- The glossy top of a floor toy for cats, the face in every product photo: no screws or marks outside.
- Heights are from the floor; angles from the X axis, about the centre.
- Below: a tray with three round seats, 6.2 mm across, at radius 71 mm and -16°, 104° and 224°, height 55 mm. Screws of 2.6 x 8 mm come up through 2 mm floors.
- Its rim comes down on that tray at 50.2 mm, inside a band with a 165.9 mm bore that reaches up to 54.2 mm.
- Centre: a push button, 21 mm across with a 23.6 mm flange. The flange's top rests at 81.1 mm and may rise 0.4 mm; the button's face is at 85.2 mm.
- Button board: top face at 74.4 mm, two 2.2 x 6.5 mm screws from below at x ±16 mm.
- A cat puts 60 N on the shell, or 60 N through the button into the board.
- 50,000 a year.

Gloss and toughness point to ABS from a polished mould. All fastening is on the inside, so no screw shows.

The skin is 2.4 mm thick. It follows three tangent arcs of 240, 95 and 17 mm, which run from a nearly flat crown to an almost upright rim, so the mould pulls straight. The rim is about 165.2 mm across and slips inside the band, which hides the parting line and the gate.

Three 5.6 mm posts reach down to the tray's seats, each tied to the shoulder by a 1.4 mm rib that stiffens it.

A collar round the 21.4 mm button hole ends at 81.5 mm and stops the flange from coming out. Two 4.7 mm bosses hold the board. A cat on the button pulls each of their screws with about 30 N, a small load for 3 mm of full thread in ABS.

On a plain skin the posts and bosses would show as sink marks in the gloss: their walls are 2.0 and 1.6 mm thick at the root, over 80% and nearly 70% of the skin, where about 60% is the usual limit. So each has a groove round its root, 1 mm wide and 0.7 mm deep in the skin's inner face, which leaves 1.7 mm of skin. The posts' pilot holes run up to the same depth, 70.0 mm on their axis; with a flat end at 68.5 mm they would leave a solid lump under the skin. The largest ball that fits into a root is now about 2.6 mm across, no more than at a wall of 60%; without grooves and deep holes it would be 3.7 mm at the posts and 2.7 mm at the bosses. The mould's pins for the posts' holes end in the skin's slope, so they are keyed against turning.

CAD program (build123d, mm):

```python
"""Dome."""

import math
from build123d import *

HEADING = 16
DRAFT, RIB_DRAFT, PIN_DRAFT = 1, 0.6, 0.5
SHELL, WALL, RIB = 2.4, 2, 1.4  # outer shells, trays, ribs
LEAD_IN = 0.4  # chamfer at pilots, post ends and the rim
ROOT = 0.5  # how far a rib or boss is sunk into its wall
BIG_PILOT = 2.05
BIG_BOSS = 5.6
SMALL_PILOT = 1.7
SMALL_BOSS = 4.7
BAND_R = 85
BAND_Z = 42.5
PORTS = 6
PORT_H = 12
PORT_PITCH = 360 / PORTS
FRONT_PORT = -90 - HEADING
PORT_ANGLES = [FRONT_PORT + k * PORT_PITCH for k in range(PORTS)]
LOBE_ANGLES = [a + PORT_PITCH / 2 for a in PORT_ANGLES]
MOUTH_STEP = 0.3  # the tray's openings are so much smaller than the band's, all round
MOUTH_H = PORT_H - 2 * MOUTH_STEP
CHAMBER_ROOF = BAND_Z + MOUTH_H / 2
GUIDE_Z = CHAMBER_ROOF + WALL
HEIGHT = 85
DOME_ARCS = [(240, 11), (95, 29), (17, 88.5)]
DOME_POST_R, DOME_POST_ANGLES, DOME_POST_Z, DOME_PILOT_TOP = 71, LOBE_ANGLES[1::2], 55, 71.5  # the pilots run into the skin, which closes them
GROOVE_W, GROOVE_DEPTH = 1, 0.7  # round the roots of posts and bosses, against sink marks
BUTTON_D = 21
BUTTON_PLAY = 0.2
BUTTON_FLANGE_D = 23.6
BUTTON_CEILING = 83.4
BUTTON_SEAT_Z = 81.5
BUTTON_PAD_T = 4
SWITCH_H = 5
BUTTON_BOARD_TOP = BUTTON_CEILING - BUTTON_PAD_T - SWITCH_H
BUTTON_SCREW_X = 16
BUTTON_BOARD_SCREWS = [(-BUTTON_SCREW_X, 0), (BUTTON_SCREW_X, 0)]


def polar(radius, angle):
    return radius * math.cos(math.radians(angle)), radius * math.sin(math.radians(angle))


def lean(height, draft=DRAFT):
    return abs(height) * math.tan(math.radians(draft))


def turned(points):
    """A solid of revolution about Z from (r, z) corners."""
    with BuildPart() as body:
        with BuildSketch(Plane.XZ):
            with BuildLine():
                Polyline(*points, close=True)
            make_face()
        revolve(axis=Axis.Z)
    return body.part


def post(d, root, tip, draft=RIB_DRAFT, chamfer=0):
    """A drafted round post, or the room of a hole, that is d across at its tip."""
    end = [(d / 2, tip - math.copysign(chamfer, tip - root)), (d / 2 - chamfer, tip)] if chamfer else [(d / 2, tip)]
    return turned([(0, root), (d / 2 + lean(tip - root, draft), root), *end, (0, tip)])


def pilot(d, mouth, end, draft=0.0, chamfer=LEAD_IN):
    """The room of a cored hole with a lead-in at its mouth."""
    r = d / 2 + lean(end - mouth, draft)
    return turned([(0, mouth), (r + chamfer, mouth), (r, mouth + math.copysign(chamfer, end - mouth)), (d / 2, end), (0, end)])


def screw_pilot(d, mouth, end):
    """The room of a drafted pilot hole that is d across where the screw's thread bites."""
    return pilot(d - 2 * lean(abs(end - mouth) - d, PIN_DRAFT), mouth, end, PIN_DRAFT)


def drafted(sketch, root, tip, draft=RIB_DRAFT):
    """The sketch, lying at height root, drawn to height tip with draft."""
    prism = Solid.extrude(sketch.faces()[0], (0, 0, abs(tip - root)))
    solid = prism.draft(prism.faces().sort_by(Axis.Z)[1:-1], Plane.XY, draft)
    return (solid if tip > root else solid.mirror(Plane.XY)).moved(Location((0, 0, root)))


def block(x0, x1, y0, y1, root, tip, draft=RIB_DRAFT, corner=0):
    """A drafted rib or pocket, with its sizes at the root."""
    with BuildSketch() as plan:
        with Locations(((x0 + x1) / 2, (y0 + y1) / 2)):
            RectangleRounded(x1 - x0, y1 - y0, corner) if corner else Rectangle(x1 - x0, y1 - y0)
    return drafted(plan.sketch, root, tip, draft)


def around(radius, angles):
    return Locations(*[Location((*polar(radius, a), 0), (0, 0, a)) for a in angles])


def dome_skin(inset=0.0):
    """The dome as one solid: a smooth curve along its three arcs, inset from the outer face."""
    point, slope, stations = Vector(0, HEIGHT - inset), 0, []
    for radius, end in DOME_ARCS:
        centre = point - Vector(polar(radius - inset, 90 - slope))
        stations += [centre + Vector(polar(radius - inset, 90 - slope - (end - slope) * k / 4)) for k in range(1, 5)]
        point, slope = stations[-1], end
    with BuildPart() as bun:
        with BuildSketch(Plane.XZ):
            with BuildLine():
                Spline((0, HEIGHT - inset), *stations, tangents=((1, 0), polar(1, -slope)))
                Polyline(point, (point.X + lean(point.Y - GUIDE_Z, 90 - slope), GUIDE_Z), (0, GUIDE_Z), (0, HEIGHT - inset))
            make_face()
        revolve(axis=Axis.Z)
    return bun.part


def dome_room():
    """The room inside the skin, deeper in a disc at each post and boss. These fill their discs but for a groove and the posts' pilots."""
    with BuildPart() as room:
        with around(DOME_POST_R, DOME_POST_ANGLES):
            add(post(BIG_BOSS + 2 * GROOVE_W, DOME_POST_Z, HEIGHT))
        with Locations(*BUTTON_BOARD_SCREWS):
            add(post(SMALL_BOSS + 2 * GROOVE_W, BUTTON_BOARD_TOP, HEIGHT))
        add(dome_skin(SHELL - GROOVE_DEPTH), mode=Mode.INTERSECT)
        add(dome_skin(SHELL))
    return room.part


with BuildPart() as dome:
    # Posts for the tray, each tied to the shoulder by a rib
    with around(DOME_POST_R, DOME_POST_ANGLES):
        add(post(BIG_BOSS, DOME_PILOT_TOP + 2, DOME_POST_Z, chamfer=LEAD_IN))
        add(block(BIG_BOSS / 2 - ROOT, BAND_R - DOME_POST_R, -RIB / 2, RIB / 2, DOME_PILOT_TOP - 1, DOME_POST_Z + 3))
        add(screw_pilot(BIG_PILOT, DOME_POST_Z, DOME_PILOT_TOP), mode=Mode.SUBTRACT)
    add(dome_skin(SHELL / 2), mode=Mode.INTERSECT)
    add(dome_skin().cut(dome_room()))
    chamfer(dome.edges().group_by(Axis.Z)[0].sort_by(SortBy.LENGTH)[-1], LEAD_IN)
    # Collar that guides the button, and bosses for its board
    root = HEIGHT - SHELL + ROOT
    add(post(BUTTON_FLANGE_D + 0.6, root, BUTTON_SEAT_Z))
    add(pilot(BUTTON_D + 2 * BUTTON_PLAY, BUTTON_SEAT_Z, HEIGHT + 1, RIB_DRAFT, 0.3), mode=Mode.SUBTRACT)
    with Locations(*BUTTON_BOARD_SCREWS):
        add(post(SMALL_BOSS, root, BUTTON_BOARD_TOP))
        add(screw_pilot(SMALL_PILOT, BUTTON_BOARD_TOP, root - 1), mode=Mode.SUBTRACT)

result = dome.part
```
